On a robot's turning column, a split clamp holds the leads of two motors where they come up from the base and twist as the column turns; this part gives the clamp a smooth, flat foot on an upright, rough-cast wall. From the clamp's centre, its foot is 68 mm wide and 30 mm high with two M6 screws 26 mm to either side, which pass on into the wall, and the wall offers two more M6 threads 18 mm to the left, 29 and 61 mm up. The place is dry but dusty with scale, and 3,000 a year are needed.

The wall takes the clamp's pull directly through the long screws, so the plate only has to lie flat under the foot. Sheet of 2 mm DC01 is enough, laser-cut and powder-coated.

It measures 96 × 92 mm with 8 mm corners. The clamp's foot lies wholly on it, with 4 mm to spare at the left and below. All four holes are 6.6 mm, which lets M6 screws find cast-wall threads that are slightly off.

The upper two screws hold the plate by itself. It is fixed first and stays in place when the clamp is opened to change a lead. There are no bends: a flange would only stand in the way of the leads.

CAD program (build123d, mm):

```python
"""Clamp plate. The origin is the middle of its back, on the wall, with y up and z toward the clamp; the clamp's centre is at x = -10, y = -27."""

import math
from typing import NamedTuple
from build123d import *

PITCH = {3: 0.5, 4: 0.7, 5: 0.8, 6: 1, 8: 1.25, 10: 1.5, 12: 1.75, 16: 2}
CLEARANCE = {3: 3.4, 4: 4.5, 5: 5.5, 6: 6.6, 8: 9, 10: 11, 12: 13.5, 16: 17.5}


def across_x(x, y=0, z=0, way=1):
    return Plane((x, y, z), x_dir=(0, 1, 0), z_dir=(way, 0, 0))


def across_y(y, x=0, z=0, way=-1):
    return Plane((x, y, z), x_dir=(1, 0, 0), z_dir=(0, way, 0))


def across_z(z, x=0, y=0, way=1):
    return Plane((x, y, z), x_dir=(1, 0, 0), z_dir=(0, 0, way))


def corners(width, height, u=0, v=0):
    return tuple((u + i * width / 2, v + j * height / 2) for i, j in ((1, 1), (-1, 1), (-1, -1), (1, -1)))


def outline(points):
    """A sketch through corners (u, v) or (u, v, radius)."""
    spots, marks = [Vector(p[0], p[1]) for p in points], []
    for k, point in enumerate(points):
        here, radius = spots[k], point[2] if len(point) > 2 else 0
        back, on = (spots[k - 1] - here).normalized(), (spots[(k + 1) % len(spots)] - here).normalized()
        half = math.radians(back.get_angle(on)) / 2
        marks.append([here + back * (radius / math.tan(half)), here + (back + on).normalized() * (radius / math.sin(half) - radius), here + on * (radius / math.tan(half))] if radius else [here])
    edges = []
    for mark, following in zip(marks, marks[1:] + marks[:1]):
        edges += [Edge.make_three_point_arc(*mark)] if len(mark) == 3 else []
        edges.append(Edge.make_line(mark[-1], following[0]))
    return Face(Wire(edges))


def oblong(width, height, radius=0, u=0, v=0):
    return outline([(*p, radius) for p in corners(width, height, u, v)])


def disc(d, u=0, v=0):
    return Face(Wire.make_circle(d / 2, Plane((u, v, 0))))


class Holes(NamedTuple):
    """A pattern drilled into the plane `at`. A tapped hole's depth is that of its thread; sink: a counterbore's diameter and depth."""
    name: str
    at: Plane
    points: tuple
    d: float
    depth: float
    tapped: bool = False
    through: bool = False
    sink: tuple = ()
    reamed: bool = False

    @property
    def drill(self):
        return self.d - PITCH[self.d] if self.tapped else self.d

    @property
    def drilled(self):
        return self.depth + (2 * PITCH[self.d] if self.tapped and not self.through else 0)


def pad(at, sketch, height, edge=0, taper=0, mode=Mode.ADD):
    """Extrudes a sketch from a plane; edge rounds both ends, or only the far one of a drafted pad."""
    sketch = sketch if sketch.normal_at().Z * height > 0 else -sketch
    solid = extrude(at * sketch, abs(height), mode=Mode.PRIVATE).solid()
    level = lambda shape: at.to_local_coords(shape.center()).Z / height
    if taper:
        solid = solid.draft([f for f in solid.faces() if 0.01 < level(f) < 0.99], Plane(at.origin, z_dir=at.z_dir * height), taper)
    if edge:
        solid = solid.fillet(edge, [e for e in solid.edges() if level(e) > 0.99 or level(e) < 0.01 and not taper])
    add(solid, mode=mode)


def pocket(at, sketch, height, edge=0, taper=0):
    pad(at, sketch, height, edge, taper, Mode.SUBTRACT)


def drill(*patterns):
    tools = []
    for holes in patterns:
        r, core = holes.d / 2, holes.drill / 2
        mouth = [(holes.sink[0] / 2, 0.5), (holes.sink[0] / 2, -holes.sink[1]), (r, -holes.sink[1])] if holes.sink else [(r, 0.5)]
        under = [(core, -holes.depth), (core, -holes.drilled)] if holes.drilled > holes.depth else []
        tip = holes.drilled + (0 if holes.through else core * math.tan(math.radians(31)))
        tool = Solid.revolve(Plane.XZ * outline([(0, 0.5), *mouth, (r, -holes.depth), *under, (0, -tip)]), 360, Axis.Z)
        tools += [holes.at.location * Pos(*p) * tool for p in holes.points]
    add(tools, mode=Mode.SUBTRACT)


CLAMP_SCREWS = ((-26, 0), (26, 0))
DECK_TOP = 374
BALANCER_Y = 190
EAR_GAP = 310
EAR = 60
WALL_Y = BALANCER_Y - EAR_GAP / 2 - EAR
WEB_PLANE = across_y(WALL_Y + 32)
CLAMP_PLATE_PLANE, CLAMP_PLATE_SIZE = WEB_PLANE.shift_origin((10, WEB_PLANE.origin.Y, 575)), (96, 92, 2)
TURRET_CLAMPS = [across_z(DECK_TOP, 110, 250), WEB_PLANE.shift_origin((0, WEB_PLANE.origin.Y, 548))]  # the second is the clamp on this plate; the first stands elsewhere on the column
CLAMP_PLATE_THREADS = Holes("clamp plate screws", CLAMP_PLATE_PLANE, ((-28, 2), (-28, 34)), 6, 10, tapped=True)


class Sheet(NamedTuple):
    """Outside sizes of a plate or tray; holes are (u, v, diameter), windows (u, v, width, height)."""
    width: float
    depth: float
    thick: float
    flanges: tuple = ()
    holes: tuple = ()
    windows: tuple = ()

    @property
    def radius(self):
        return 1.5 * self.thick

    def reach(self, facing):
        """How far the flat floor runs that way."""
        return (self.depth if facing % 180 else self.width) / 2 - (self.radius + self.thick) * any(f.facing == facing for f in self.flanges)

    def span(self, flange):
        return flange.span or (-self.reach((flange.facing - 90) % 360), self.reach((flange.facing + 90) % 360))


def clearances(points, thread):
    return tuple((u, v, CLEARANCE[thread]) for u, v in points)


def make_folded(sheet, *patterns):
    t, r, (east, north, west, south) = sheet.thick, sheet.radius, (sheet.reach(a) for a in (0, 90, 180, 270))
    with BuildPart() as piece:
        pad(Plane.XY, oblong(east + west, north + south, 0 if sheet.flanges else PLATE_CORNER, (east - west) / 2, (north - south) / 2), t)
        for flange in sheet.flanges:
            edge, (start, end), facing = sheet.reach(flange.facing), sheet.span(flange), Rot(0, 0, flange.facing)
            leg = outline([(edge - 1, 0), (edge + r + t, 0, r + t), (edge + r + t, flange.height), (edge + r, flange.height), (edge + r, t, r), (edge - 1, t)])
            pad(Plane(facing * across_y(end).location), leg, end - start)
            for along, height, d in flange.holes:
                pocket(Plane(facing * across_x(edge + r).location), disc(d, along, height), t)
        for u, v, d in sheet.holes:
            pocket(Plane.XY, disc(d, u, v), t)
        for u, v, width, height in sheet.windows:
            pocket(Plane.XY, oblong(width, height, WINDOW_CORNER, u, v), t)
        if patterns:
            drill(*patterns)
    return piece.part


PLATE_CORNER, WINDOW_CORNER = 8, 3
CLAMP_PLATE = Sheet(*CLAMP_PLATE_SIZE, holes=clearances((*CLAMP_PLATE_THREADS.points, *(tuple(CLAMP_PLATE_PLANE.to_local_coords(TURRET_CLAMPS[1].from_local_coords(p)))[:2] for p in CLAMP_SCREWS)), 6))

result = make_folded(CLAMP_PLATE)
```
